This worm tilts the camera head of a robot. It stands upright; heights are from the centre of its wheel.

- Wheel: bronze, module 1, 34 teeth, right hand. Centre distance 23 mm, single start.
- Motor below: a 4 mm shaft with one flat, reaching up to −3 mm. The motor's mount ends at −18 mm.
- Above: a ball bearing 5 × 16 × 5 mm, starting at 14 mm. A washer and an M3 screw can hold its inner ring.
- Tilt torque: 1.6 N m rated, 3 N m peak, at 45°/s.
- The small gearmotor's shaft must not take the worm's thrust.
- The space is enclosed and greased.
- One per robot, so 30 a year; it has to come off the motor for service.

Thrust comes first: 2 × 3/0.034 = 176 N at the peak, either way. The worm's top end therefore sits in the ball bearing. Its 5 mm journal is 4.9 mm long, just shorter than the bearing, so the M3 screw in its end clamps the inner ring against the shoulder.

The centre distance asks for a pitch diameter of 2 × 23 − 34 = 12 mm. The lower end is bored 4.02 mm, 16 mm deep, to slip over the motor's shaft. An M3 set screw bears on the flat and lets the worm come off again. Under the thread's root, 2.7 mm of wall is left round the bore.

The thread is 16 mm long. Both its ends are chamfered 45° to below the root, so that it runs out blunt instead of in a thin, sharp edge.

Stainless 303 cuts cleanly and is hard enough against bronze at this load. Bore and thread are turned in one chucking, which keeps them concentric.

The part in CadQuery (millimetres):

```python
"""Tilt worm."""

import math
import cadquery as cq

TILT_Z = 139
TILT_WORM_D = 12
TILT_BEARING_Z = TILT_Z + 14
PITCH = {3: 0.5}  # ISO 261 coarse


def worm_thread(body, module, pitch_d, half_length):
    """Cuts a right-hand single-start thread of 20 degree flanks about z = 0, with a crest on +x."""
    lead, root, over = math.pi * module, pitch_d / 2 - 1.25 * module, pitch_d / 2 + 1.2 * module
    half = lambda r: lead / 4 + (r - pitch_d / 2) * math.tan(math.radians(20))
    turn = (
        cq.Workplane("XZ")
        .polyline([(root, -half(root)), (over, -half(over)), (over, half(over)), (root, half(root))])
        .close()
        .sweep(cq.Wire.makeHelix(lead, lead, pitch_d / 2), isFrenet=True)
    )
    count = math.ceil(half_length / lead + 0.5)
    for k in range(-count, count + 1):
        body = body.cut(turn.translate((0, 0, (k - 0.5) * lead)))
    return body


def make_tilt_worm():
    """Its upper end runs in a ball bearing, which takes the thrust. Both ends of the thread are chamfered to below its root, so that it runs out blunt."""
    seat, crest, hub = TILT_BEARING_Z - TILT_Z, TILT_WORM_D / 2 + 1, 4.6
    top = seat + 4.9
    worm = (
        cq.Workplane("XZ")
        .polyline([
            (0, -17), (hub - 0.3, -17), (hub, -17 + 0.3), (hub, -8),
            (crest, crest - hub - 8), (crest, 8 - crest + hub), (hub, 8),
            (4, 8), (4, seat), (2.5, seat), (2.5, top - 0.3), (2.5 - 0.3, top), (0, top),
        ])
        .close()
        .revolve(360, (0, 0), (0, 1))
    )
    worm = worm_thread(worm, 1, TILT_WORM_D, 8)
    worm = worm.cut(cq.Workplane("XY", origin=(0, 0, -17)).circle(4.02 / 2).extrude(16))
    worm = worm.cut(cq.Workplane("YZ", origin=(0, 0, -13)).circle(3 / 2).extrude(hub))

    # Blind tapped hole, with the core drilled three pitches deeper.
    end = cq.Workplane("XY", origin=(0, 0, top))
    worm = worm.cut(end.circle((3 - PITCH[3]) / 2).extrude(-(6.5 + 3 * PITCH[3])))
    return worm.cut(cq.Workplane("XY", origin=(0, 0, top)).circle(3 / 2).extrude(-6.5))


result = make_tilt_worm()
```
